Design the last wheel in a walking toy's reduction. It turns a crank shaft at 20 turns a second with up to 15 mN·m.

The shaft is steel, 1.5 mm in diameter and knurled under the wheel. Along it from the gearbox's middle plane, a 2.4 mm collar begins at 7.8 mm, and the face of the inner bearing boss is at 5.3 mm. The driving gear is nylon with 10 teeth, module 0.3, 20°, shift +0.35. Its axis is 9 mm away and its teeth run from 5.45 to 8.8 mm, where a larger wheel on the same axis starts and sweeps over ours.

Later a crank is pressed on the shaft's outer end. That force has to pass from the collar into the bearing boss through your part. The stage is 5:1, greased, and we build 100,000 a year.

The stage needs 50 teeth, shifted −0.35 to hold 9 mm centres. I mould it in acetal, to run against the nylon driver.

The wheel slides on from the shaft's inner end until it meets the collar at 7.8 mm. That leaves 1 mm to the larger wheel sweeping over it. A 3.8 mm hub reaches inward to 5.45 mm, 0.15 mm short of the bearing boss. In running that is end play; when the crank is pressed on, the hub closes it and carries the force straight through.

The bore is 1.46 mm, a 0.04 mm press, and 2.35 mm long. At 15 mN·m the knurl must hold 15/0.75 = 20 N at its surface. A chamfer at the collar side, which goes on first, starts it on the shaft.

The teeth are 1.5 mm wide for a 2 N load. Inside the rim the web drops to 0.8 mm, with six windows to save mass.

CAD program (build123d, mm):

```python
"""Output gear. It goes on from the shaft's inner end, up to the collar."""

from functools import cache
from math import acos, cos, degrees, radians, sin, tan
from build123d import *

MODULE = 0.3
WHEEL_TEETH = 50
SHIFT = 0.35
BACKLASH = 0.08
BOX_HALF = 5.3
BOX_OUT = 11.3
OUTPUT_X = 6.3
WHEEL_WIDTH = 1.3
WHEEL_WEB = 0.8
COLLAR_X = OUTPUT_X + WHEEL_WIDTH + 0.2
SHAFT_D = 1.5
HUB_D = 3.8
SHAFT_PRESS = 0.04
END_PLAY = 0.15
LEAD_IN = 0.2
DRAFT = 1
Z = Vector(0, 0, 1)


def heading(angle):
    return Vector(cos(radians(angle)), sin(radians(angle)), 0)


@cache
def gear_outline(teeth, shift):
    """Involute teeth of 20 degrees; one points along x. The backlash comes off the wheel."""
    pitch = MODULE * teeth / 2
    base, root, tip = pitch * cos(radians(20)), pitch - MODULE * (1.25 - shift), pitch + MODULE * (1 + shift)
    involute = lambda a: degrees(tan(a) - a)
    thick = 90 / teeth + degrees((shift * MODULE * tan(radians(20)) - (BACKLASH / 2 if shift < 0 else 0)) / pitch)
    half = lambda r: thick + involute(radians(20)) - involute(acos(min(base / r, 1)))
    at = lambda r, a: heading(a) * r
    low = max(root, base)
    with BuildSketch() as tooth:
        with BuildLine():
            for way in (-1, 1):
                ThreePointArc(*[at(r, way * half(r)) for r in (low, (low + tip) / 2, tip)])
            Line(at(tip, -half(tip)), at(tip, half(tip)))
            Polyline(at(low, -half(low)), at(root - 0.2, -half(low)), at(root - 0.2, half(low)), at(low, half(low)))
        make_face()
    with BuildSketch() as outline:
        Circle(root)
        with PolarLocations(0, teeth):
            add(tooth.sketch)
    return outline.sketch


def tube(centres, diameter, z0, z1, draft=DRAFT, mode=Mode.ADD):
    """Round bosses or holes along z in the part being built. They have their diameter at z0 and narrow toward z1; a negative draft widens them."""
    change = 2 * abs(z1 - z0) * tan(radians(draft))
    low, high = (diameter, diameter - change) if z1 > z0 else (diameter - change, diameter)
    with Locations(*[(x, y, (z0 + z1) / 2) for x, y in centres]):
        if draft:
            Cone(low / 2, high / 2, abs(z1 - z0), mode=mode)
        else:
            Cylinder(diameter / 2, abs(z1 - z0), mode=mode)


def raised(sketch, z0, z1, draft=DRAFT, mode=Mode.ADD):
    """The sketch, drawn from z0 to z1 with draft, in the part being built."""
    way = Z if z1 > z0 else -Z
    faces = [face if face.normal_at().dot(way) > 0 else -face for face in (Pos(0, 0, z0) * sketch).faces()]
    extrude(faces, abs(z1 - z0), dir=way, taper=draft, mode=mode)


def lead_in(centres, diameter, z, way, mode=Mode.SUBTRACT):
    """Chamfers the mouths at z of bores that run on up (way 1) or down."""
    tube(centres, diameter + 2 * LEAD_IN, z, z + way * 1.5 * LEAD_IN, 45, mode)


AXIS = [(0, 0)]
WHEEL_RIM = MODULE * WHEEL_TEETH / 2 - 1.4
WHEEL_WINDOWS, WHEEL_WINDOW_D = [tuple(heading(turn) * (WHEEL_RIM - 1.8))[:2] for turn in range(30, 360, 60)], 3.2

with BuildPart() as gear:
    raised(gear_outline(WHEEL_TEETH, -SHIFT), OUTPUT_X, COLLAR_X, 0)
    tube(AXIS, 2 * WHEEL_RIM, OUTPUT_X, COLLAR_X - WHEEL_WEB, 0, Mode.SUBTRACT)
    tube(AXIS, HUB_D, OUTPUT_X + WHEEL_WIDTH, BOX_HALF + END_PLAY, 0)
    tube(AXIS, SHAFT_D - SHAFT_PRESS, 0, BOX_OUT, 0, Mode.SUBTRACT)
    lead_in(AXIS, SHAFT_D - SHAFT_PRESS, COLLAR_X, -1)
    tube(WHEEL_WINDOWS, WHEEL_WINDOW_D, 0, BOX_OUT, 0, Mode.SUBTRACT)

result = gear.part
```
